The folded roof of an outdoor robot leaks at its corners, and this part has to close them. There are four alike on each robot, so forty a year.

Take as datum the point where the outer faces of two flanges would meet, at the level of the roof's underside. The sheet is 1.5 mm thick with a 1.5 mm inner bend radius. The flanges hang to 19.5 mm below the datum and enclose 135° on the inside. Each stops 4.5 mm short of the corner, and the roof stops 3 mm inside the flange faces.

A foam sealing tape runs round the outside and is pressed on, so the outer surface has to carry on flush from flange to flange. Stay within 24 mm of the corner along each flange, and within 12 mm inward. It sees rain and sun but no load beyond the tape's pressure.

Welding the corners would pull thin sheet out of shape just where the tape has to seal. A separate plug in sealant does not. At forty a year it is printed in PA12 powder, which needs no mould and stands the weather.

The part has two layers. The outer one fills the opening: 3 mm thick, 4.3 mm along each flange, so 0.2 mm is left at each flange's end for sealant. It runs from the flanges' lower edge to 1.5 mm above the datum, flush with the roof's top.

Above the roof's underside this layer is only 2.8 mm thick, which leaves 0.2 mm to the roof's edge too. At the full 3 mm the two would meet with no gap, and a print that comes out slightly thick would not go in. Its two upper outer edges have a 3 mm radius, like the outside of the sheet's bends. Square edges would stand up to 1.2 mm proud of the bends, under the upper 2.8 mm of the tape.

Behind it, a 6 mm thick angle lies against the inner faces of the flanges and the underside of the roof. Its legs are 14 mm long, so each laps a flange by 9.5 mm and gives the sealant a surface to hold. Its two upper outer edges have a 1.5 mm chamfer, which clears the radius inside the sheet's bends.

The model, in CadQuery:

```python
"""Nose corner. It is bedded in sealant in the relief between two of the top cover's flanges. The corner is the origin, and the cover's underside is z = 0."""

import math
import cadquery as cq

SKIN = 1.5  # panel thickness and its inner bend radius
CORNER_LAP = 14
COVER_LEG = 21


def polar(radius, angle):
    return radius * math.cos(math.radians(angle)), radius * math.sin(math.radians(angle))


PRINT_PLAY = 0.4
turn = 45


def legs(length, inset=0):
    x, y = polar(length, 180 - turn)
    dx, dy = polar(inset, 90 - turn)
    return [(x + dx, y + dy), (inset * math.tan(math.radians(turn / 2)), inset), (length, inset)]


bend, drop = 2 * SKIN, COVER_LEG - SKIN
corner = (
    cq.Workplane("XY")
    .polyline(legs(CORNER_LAP, SKIN) + legs(CORNER_LAP, 2 * bend + SKIN)[::-1])
    .close()
    .extrude(-drop)
    .faces(">Z")
    .edges()
    .sort(lambda e: -e.Length())[:2]
    .chamfer(SKIN)
)
lip = (
    cq.Workplane("XY")
    .workplane(offset=-drop)
    .polyline(legs(bend + SKIN - PRINT_PLAY / 2) + legs(bend + SKIN - PRINT_PLAY / 2, bend + SKIN / 2)[::-1])
    .close()
    .extrude(COVER_LEG)
    .faces(">Z")
    .edges()
    .sort(lambda e: -e.Length())[:2]
    .fillet(bend)  # as round as the sheet's bends
)
# the back is trimmed above the underside, for play to the roof's edge
trim = (
    cq.Workplane("XY")
    .polyline(legs(bend + SKIN, bend - PRINT_PLAY / 2) + legs(bend + SKIN, bend + SKIN)[::-1])
    .close()
    .extrude(bend)
)

result = corner.union(lip).cut(trim)
```
